Inside a strain wave gear, a thin steel cup is screwed to the output flange through its floor. This part lies between the screw heads and that floor.

Requirements:
- Eight M6 class 12.9 screws on a 30 mm circle, first at 22.5°, heads 10 mm across, tightened to as much as 14 kN each.
- The cup's floor is stiff out to 40 mm diameter. Beyond that it is a 0.4 mm diaphragm that flexes at every turn of the motor and must not be pinched or scratched.
- The floor has a 20 mm centre hole, 2.5 mm deep, with the flange beyond it, whose own 20 mm bore is open to the outside. Grease in the cup must not escape that way.
- The joint passes 70 N m through this connection.
- The screw heads, 6 mm high, need to stay clear of a rotating screw head 13.5 mm from the cup's floor.
- 1,000 a year.

A 10 mm head over a 6.6 mm hole presses on 44 mm², so 14 kN gives 316 MPa. That is more than 6061 aluminium stands, so the plate is C45, turned from bar, drilled and blackened.

It is a closed disc, which shuts the centre hole. Flange sealant between disc and floor keeps oil from creeping through the joint. Oil can also creep under the screw heads and down their holes, so the joint between floor and flange gets sealant too, and thread locker seals the screws' threads, which are open to the outside. A spigot of 19.97 mm, 2 mm high, centres it in the cup's 20 mm hole and ends short of the flange.

The disc is 40 mm across, as wide as the stiff part of the floor and just wide enough for the heads. Its edge toward the diaphragm has a 0.8 mm round, so contact ends at 38.4 mm and no sharp corner touches the flexing metal. At 2 mm thick, with 6 mm heads below it, it leaves 5.5 mm to the rotating screw.

The model, in OpenSCAD:

```openscad
// Clamp plate. Spreads the cup screws' load and closes the grease room toward the output's bore.
//
// The screw heads bear on z = 0. The cup's floor lies on z = 2, and the spigot points up into its hole.

$fn = 180;

EDGE = 0.3;  // broken edge
LEAD = 0.5;  // lead-in chamfer
PILOT_PLAY = 0.03;  // off the diameter of a spigot
CLEARANCE = [[2.5, 2.9], [3, 3.4], [4, 4.5], [5, 5.5], [6, 6.6]];  // ISO 273 medium
OUTPUT_BORE = 20;  // H7
CUP_PCD = 30;
CUP_SCREWS = 8;
CUP_M = 6;
BOSS_D = 40;
CLAMP_T = 2;
CLAMP_SPIGOT_H = 2;
CLAMP_ROUND = 0.8;  // spares the diaphragm

eps = 0.01;

// Evenly spaced places on a circle.
module ring_of(pcd, count, first = 0) {
    for (k = [0 : count - 1])
        rotate(first + 360 * k / count)
            translate([pcd / 2, 0, 0])
                children();
}

spigot = OUTPUT_BORE - PILOT_PLAY;
top = CLAMP_T + CLAMP_SPIGOT_H;

// Half section of the round piece.
module half_section() {
    polygon(concat(
        [
            [0, 0],
            [BOSS_D / 2 - EDGE, 0],
            [BOSS_D / 2, EDGE]
        ],
        [
            for (a = [0 : 5 : 90])
                [BOSS_D / 2 - CLAMP_ROUND + CLAMP_ROUND * cos(a),
                 CLAMP_T - CLAMP_ROUND + CLAMP_ROUND * sin(a)]
        ],
        [
            [spigot / 2, CLAMP_T],
            [spigot / 2, top - LEAD],
            [spigot / 2 - LEAD, top],
            [0, top]
        ]
    ));
}

difference() {
    rotate_extrude() half_section();
    ring_of(CUP_PCD, CUP_SCREWS, 180 / CUP_SCREWS)
        translate([0, 0, -eps])
            cylinder(d = lookup(CUP_M, CLEARANCE), h = CLAMP_T + 2 * eps);
}
```
